For a spin filter at 10,000 × g in 40° and 45° rotors, membrane towards the spindle, 1,000,000 a year, this part holds 500 µL, feeds it to a membrane at up to 16 bar and keeps the last 15 to 40 µL off it, within reach of a pipette tip Ø3.2 mm at 16.5 mm above its point. Heights are from the foot's centre: it hangs with 175 N on a tube rim at 22.2, in a bore Ø8.9 mm at the foot and Ø9.3 mm at the rim, and a cap closes its mouth at 30 with a Ø10.3 mm bead 1.35 mm down and a ring of Ø11.6 mm bore between 26.95 and 28.05. A plane leaning back 5° through the foot's centre meets a backing plate 18.2 mm tall, whose 0.6 mm deep tongue is 6.3 mm wide, reaches 17.2 and presses on the 0.2 mm membrane, 6.2 mm wide from 1.8 to 17.1, which needs a 0.6 mm sealed border.

The membrane and plate set the back of the part: a recess 0.8 mm deep takes 0.2 mm of membrane and 0.6 mm of tongue, with 0.1 mm of play round it. Its floor is a sealing land 0.95 mm thick, with a window 5 mm wide.

The window ends in a V-shaped sill above a pocket, so flow stops while concentrate remains. The channel's back leans with the plate and gives the tip 3.25 mm at the mouth. Floors slope at 52°, because a 40° rotor needs more than 50°.

Clear ABS is stiff and can be heat-sealed and welded. It is injection moulded with a long core for the sample room and two slides for the outside. The recess sides slope 6°, which leaves 1° of draft at its top against the 5° lean.

A Ø12.3 mm shoulder takes the 175 N. A groove of Ø11.7 mm holds the cap's ring 0.1 mm tight.

The part in CadQuery (millimetres):

```python
"""Filter body."""

from math import cos, radians, tan
import cadquery as cq

DRAFT = tan(radians(0.5))
LEAD_IN, MOUTH_LEAD, EDGE_R = 0.3, 0.6, 0.3
TICK_W = 0.4
BODY_H, SHANK_L, SHANK_D, BODY_WALL = 30, 22.2, 8.9, 0.95
HEAD_D, BORE_D, COLLAR_D, COLLAR_H = 11.8, 10.1, 12.3, 1.2
RIM_D, RIM_H, GROOVE_D, GROOVE_H, GROOVE_R = 12.1, 1.85, 11.7, 1.3, 0.15  # the cap's ring grips here, so that its strap stays on the scale's side
STOP_D, STOP_H = 12.3, 0.9  # shoulder under the ring
THROAT_Z, FUNNEL = 22.8, tan(radians(52))  # the floors drain in rotors of 40 degrees and more
RAMP_Z, CORNER_R = 17.7, 0.4  # the channel is 3.3 clear at its mouth, for a 200 uL tip
POCKET_Z, POCKET_R = 1, 1
VENT_W, VENT_DEPTH = 1, 0.2
STOP_LINE_Z, SCALE_Z = 3.8, (6, 7.7, 9.3)  # dead stop, 21 uL; 50, 75 and 100 uL
SCALE_ARC, SCALE_GAP, SCALE_DEPTH = 100, 38, 0.08
LEAN = 5
RECESS, RECESS_PLAY, LAND_T = 0.8, 0.1, BODY_WALL
WINDOW_W, WINDOW_TOP, WINDOW_R = 5, 16.5, 0.8  # 0.65 cm2 of membrane
SILL_Z = 2.1  # keeps 22 uL in a 45 degree rotor, loaded as instructed with scale and strap outward; less if turned
MEMBRANE_T, BORDER = 0.2, 0.6  # the border is heat-sealed to the land
FACE_H = 18.5
NECK_R = 1
TONGUE_H, TONGUE_TAPER = RECESS - MEMBRANE_T, LEAN + 1
LEANING = cq.Location((0, 0, 0), (1, 0, 0), -LEAN)
CAP_PLUG_L = 1.8


def shank_r(z):
    return SHANK_D / 2 - (SHANK_L - z) * DRAFT


def corner(x, y):
    return cq.selectors.NearestToPointSelector((x, y, 0))


def tick(r, z, depth, start, arc):
    """An engraved line with a round root, from start degrees right of the front."""
    root = (TICK_W ** 2 / 4 + depth ** 2) / (2 * depth)
    line = cq.Workplane("XZ").moveTo(r - depth + root, z).circle(root).revolve(arc, (0, 0, 0), (0, 1, 0))
    return line.rotate((0, 0, 0), (0, 0, 1), start - 90)


def window():
    """The window's outline on the weld face. Its sill is a V of 90 degrees."""
    half = WINDOW_W / 2
    points = [(0, SILL_Z), (half, SILL_Z + half), (half, WINDOW_TOP), (-half, WINDOW_TOP), (-half, SILL_Z + half)]
    outline = cq.Face.makeFromWires(cq.Wire.makePolygon([cq.Vector(x, 0, z) for x, z in points], close=True))
    return outline.fillet2D(WINDOW_R, outline.Vertices())


def arch(grow):
    """An outline round the window's sides and top, which runs out below the foot."""
    outline = cq.Sketch().rect(WINDOW_W + 2 * grow, 2 * (WINDOW_TOP + grow)).vertices().fillet(WINDOW_R + grow).reset()
    return cq.Workplane("XZ").placeSketch(outline)


def tongue(depth, play=0):
    """The plate's tongue, or with play the body's recess. Its sloping sides lead the plate to its place."""
    return arch(BORDER + play + TONGUE_H * tan(radians(TONGUE_TAPER))).extrude(depth, taper=TONGUE_TAPER)


def sample_room():
    """Head, funnel, channel and pocket: all that the long core forms."""
    throat, pocket = shank_r(THROAT_Z) - BODY_WALL, (shank_r(POCKET_Z) - BODY_WALL, POCKET_Z)
    wall = BORE_D / 2 - (BODY_H - THROAT_Z) * DRAFT
    floor = (wall, THROAT_Z + (wall - throat) * FUNNEL)
    profile = (
        cq.Sketch()
        .polygon([(0, POCKET_Z), pocket, (throat, THROAT_Z), floor, (BORE_D / 2, BODY_H - CAP_PLUG_L),
                  (BORE_D / 2, BODY_H - MOUTH_LEAD), (BORE_D / 2 + MOUTH_LEAD / 3, BODY_H), (0, BODY_H), (0, POCKET_Z)])
        .vertices(corner(*pocket)).fillet(POCKET_R).reset()
        .vertices(corner(*floor)).fillet(BODY_WALL).reset()
    )
    room = cq.Workplane("XZ").placeSketch(profile).revolve(360, (0, 0, 0), (0, 1, 0))

    # leaning back of the channel, and the ramp down to it
    foot = -(RECESS + LAND_T) / cos(radians(LEAN))
    y = foot + RAMP_Z * tan(radians(LEAN))
    back = (
        cq.Sketch()
        .polygon([(foot, 0), (HEAD_D, 0), (HEAD_D, RAMP_Z + (HEAD_D - y) * FUNNEL), (y, RAMP_Z), (foot, 0)])
        .vertices(corner(y, RAMP_Z)).fillet(NECK_R).reset()
    )
    room = room.cut(cq.Workplane("YZ", origin=(-HEAD_D, 0, 0)).placeSketch(back).extrude(2 * HEAD_D))

    # the rim of the back: its curves up the wall and its straight foot
    return room.edges("(not (%LINE or %CIRCLE)) or (|X and <Z)").fillet(CORNER_R)


def body_outside():
    """The filter body before it is cored: all that the two slides form."""
    groove_top = BODY_H - RIM_H
    groove_bottom, collar_top = groove_top - GROOVE_H, SHANK_L + COLLAR_H
    groove = [(GROOVE_D / 2, groove_bottom), (GROOVE_D / 2, groove_top)]
    profile = (
        cq.Sketch()
        .polygon([(0, 0), (shank_r(0), 0), (SHANK_D / 2, SHANK_L), (COLLAR_D / 2, SHANK_L), (COLLAR_D / 2, collar_top), (HEAD_D / 2, collar_top + EDGE_R),
                  (HEAD_D / 2, groove_bottom - STOP_H), (STOP_D / 2, groove_bottom - EDGE_R), (STOP_D / 2, groove_bottom), *groove,
                  (RIM_D / 2, groove_top), (RIM_D / 2, BODY_H), (0, BODY_H), (0, 0)])
        .vertices(corner(shank_r(0), 0) + corner(RIM_D / 2, BODY_H)).chamfer(LEAD_IN).reset()
        .vertices(corner(SHANK_D / 2, SHANK_L)).fillet(EDGE_R).reset()
        .vertices(corner(*groove[0]) + corner(*groove[1])).fillet(GROOVE_R).reset()
    )
    body = cq.Workplane("XZ").placeSketch(profile).revolve(360, (0, 0, 0), (0, 1, 0))

    # the back is open for the plate
    y, top = FACE_H * tan(radians(LEAN)), SHANK_L - BODY_WALL / 2
    back = (
        cq.Sketch()
        .polygon([(0, 0), (SHANK_D, 0), (SHANK_D, top + EDGE_R), (y + (top - FACE_H) / FUNNEL, top), (y, FACE_H), (0, 0)])
        .vertices(corner(y, FACE_H)).fillet(NECK_R).reset()
    )
    body = body.cut(cq.Workplane("YZ", origin=(-SHANK_D, 0, 0)).placeSketch(back).extrude(2 * SHANK_D))

    body = body.cut(cq.Workplane(obj=tongue(RECESS, RECESS_PLAY).val().moved(LEANING)))  # its floor is the sealing land
    opening = window().moved(LEANING * cq.Location((0, -RECESS, 0)))
    body = body.cut(cq.Workplane(obj=cq.Solid.extrudeLinear(opening, cq.Vector(0, -(LAND_T + RECESS_PLAY), 0))))

    # vents the tube under the shoulder
    vent = cq.Workplane("XY").box(VENT_W, COLLAR_D, COLLAR_H / 2, centered=(True, False, False))
    body = body.cut(vent.translate((0, SHANK_D / 2, SHANK_L + VENT_DEPTH - COLLAR_H / 2)))

    body = body.cut(tick(shank_r(STOP_LINE_Z), STOP_LINE_Z, SCALE_DEPTH, -SCALE_ARC / 2, SCALE_ARC))
    for z in SCALE_Z:
        for start in (-SCALE_ARC / 2, SCALE_GAP / 2):
            body = body.cut(tick(shank_r(z), z, SCALE_DEPTH, start, (SCALE_ARC - SCALE_GAP) / 2))
    return body


result = body_outside().cut(sample_room())
```
